Houses the 24 V controller of a 3D printer, behind its right upright. Datum: middle of the upright's rear face at the board's mid-height; x outward, y back, z up.

- Upright: 40 mm profile, vertical slot at x 0, for M6.
- Board: 110 wide, 94 high, 1.6 thick, centred at x 54.5, parts facing back; M3 holes on 102 × 86.
- USB port: at the board's inner end, z 27, 5 to 13.3 mm above the board depending on how its module is mounted.
- Leads: three bundles and an 8 mm supply cord from below; a 10 mm loom out to the right, which moves and tugs.
- Fan: 40 mm, 10 thick, M3 on 32 mm, with its own lead.
- Another box starts at z −85.
- A removable lid closes the back.
- Room at 15 to 30 °C; the motor drivers need moving air.
- One a year.

A deep tray with the board on its floor keeps every socket in reach once the lid is off. It is printed in PETG on that floor, 133 × 103 mm and 50 mm deep.

The floor is 5 mm thick and takes two M6 slot screws, which the board then partly covers. Twenty 9 mm vents go through it where it stands clear of the upright. Posts hold the board 8 mm off the floor, so air passes behind it, and are long enough for threaded inserts.

The walls are 2.5 mm. Under the fan a pad thickens the top to 6 mm, the length of its inserts.

Three 14 mm holes below take grommets for the bundles. Flatted holes take cord grips for the supply cord and for the loom, whose pull must not reach the board. The USB window is 15 × 23 mm, so a plug fits at either port height. Four corner posts beyond the board's ends take the lid's screws.

The model, in CadQuery:

```python
"""Controller case."""

import cadquery as cq

GRIP = 5  # every fitting is this thick under its slot screws
CLEAR = {2: 2.4, 3: 3.4, 4: 4.5, 5: 5.5, 6: 6.6, 8: 9, 10: 10.6}  # clearance holes
INSERT_D = 4
INSERT_HOLE = 7.5
LOOM_D, CORD_D, MAINS_D, THIN_D = 10, 8, 6, 3
BUSHES = {THIN_D: (7.9, 7), MAINS_D: (12.7, 11.4), CORD_D: (15.9, 14), LOOM_D: (19, 16.8)}  # strain-relief bushes by their cord: the hole, and across its flats
FAN40 = (40, 32)
WALL = 2.5
POST = 8
CASE_LEFT = -12  # the case starts this far inside the upright's middle
CASE = (133, 50, 103)
CASE_FIXINGS = (-25, 25)
CASE_GROMMETS, CASE_LOOM, CASE_FAN, FAN_PAD, FAN_LEAD = [(28, 28), (54, 28), (82, 28), (102, 28)], (28, -30), (80, 27), 3.5, (52, 27)
VENT_D = 9
VENT_PITCH = 18
GROMMET_HOLE = 14
BOARD_T = 1.6
BOARD_HOLES = (102, 86)
BOARD_LIFT = 13
BOARD_X = CASE_LEFT + CASE[0] / 2
PROCESSOR_AT, USB_RISE, USB_WINDOW = (27.5, 27.3), (5, 13.3), 15  # USB_RISE: the module's port over the board, on plain headers and on sockets


def about(size, middle=0):
    return middle - size / 2, middle + size / 2


def corners(a, b, middle=(0, 0)):
    return [(u, v) for u in about(a, middle[0]) for v in about(b, middle[1])]


def across(axis, span):
    """The workplane for a feature that runs along an axis between two limits; its coordinates are the other two, in x, y, z order."""
    name, offset = {"x": ("YZ", min(span)), "y": ("XZ", -max(span)), "z": ("XY", min(span))}[axis]
    return cq.Workplane(name).workplane(offset=offset)


def block(x, y, z, r=0, axis="z"):
    """A box between limits, with the edges along one axis rounded by r."""
    u, v, span = {"x": (y, z, x), "y": (x, z, y), "z": (x, y, z)}[axis]
    body = (
        across(axis, span)
        .center((u[0] + u[1]) / 2, (v[0] + v[1]) / 2)
        .rect(u[1] - u[0], v[1] - v[0])
        .extrude(span[1] - span[0])
    )
    return body.edges("|" + axis.upper()).fillet(r) if r else body


def rounds(axis, centres, d, span):
    return across(axis, span).pushPoints(centres).circle(d / 2).extrude(span[1] - span[0])


def flatted(axis, centre, d, flats, span):
    """A round with two flats, which lie across its first coordinate."""
    outline = cq.Sketch().circle(d / 2).rect(flats, d + 2, mode="i")
    return across(axis, span).center(*centre).placeSketch(outline).extrude(span[1] - span[0])


def lid_screws(size):
    wide, _, high = size
    return corners(wide - 2 * WALL - POST, high - 2 * WALL - POST, (CASE_LEFT + wide / 2, 0))


def case_shell(size):
    """A box whose floor is screwed to the back of the right upright; the origin is on that slot."""
    wide, deep, high = size
    shell = block((CASE_LEFT, CASE_LEFT + wide), (0, deep), about(high), r=2, axis="y")
    shell = shell.cut(block((CASE_LEFT + WALL, CASE_LEFT + wide - WALL), (GRIP, deep), about(high - 2 * WALL)))
    for x, z in lid_screws(size):
        shell = shell.union(block(about(POST, x), (GRIP, deep), about(POST, z)))
    return (
        shell
        .cut(rounds("y", lid_screws(size), INSERT_D, (deep - INSERT_HOLE, deep)))
        .cut(rounds("y", [(0, z) for z in CASE_FIXINGS], CLEAR[6], (0, GRIP)))
    )


BOARD_SCREWS = corners(*BOARD_HOLES, (BOARD_X, 0))
CASE_FAN_HOLES = corners(FAN40[1], FAN40[1], CASE_FAN)


def make_controller_case():
    wide, deep, high = CASE
    top = high / 2 + FAN_PAD
    port_low, port_high = [BOARD_LIFT + BOARD_T + rise for rise in USB_RISE]
    vents = [(43 + VENT_PITCH * i, VENT_PITCH * j) for i in range(4) for j in range(-2, 3)]
    roof = (high / 2 - WALL, top)
    base = (-high / 2, WALL - high / 2)
    usb_window = block(
        (CASE_LEFT, CASE_LEFT + WALL),
        (port_low - USB_WINDOW / 2, port_high + USB_WINDOW / 2),
        about(USB_WINDOW, PROCESSOR_AT[1]),
        r=2,
        axis="x",
    )
    return (
        case_shell(CASE)
        .cut(rounds("y", vents, VENT_D, (0, GRIP)))
        .union(rounds("y", BOARD_SCREWS, 7.5, (GRIP, BOARD_LIFT)))
        .cut(rounds("y", BOARD_SCREWS, INSERT_D, (BOARD_LIFT - INSERT_HOLE, BOARD_LIFT)))
        .union(block(about(FAN40[0], CASE_FAN[0]), (0, deep), (high / 2, top)))
        .cut(rounds("z", [CASE_FAN], FAN40[0] - 4, roof))
        .cut(rounds("z", CASE_FAN_HOLES, INSERT_D, roof))
        .cut(rounds("z", [FAN_LEAD], 5, roof))
        .cut(rounds("z", CASE_GROMMETS[:3], GROMMET_HOLE, base))
        .cut(flatted("z", CASE_GROMMETS[3], *BUSHES[CORD_D], base))
        .cut(usb_window)
        .cut(flatted("x", CASE_LOOM, *BUSHES[LOOM_D], (CASE_LEFT + wide - WALL, CASE_LEFT + wide)))
    )


result = make_controller_case()
```
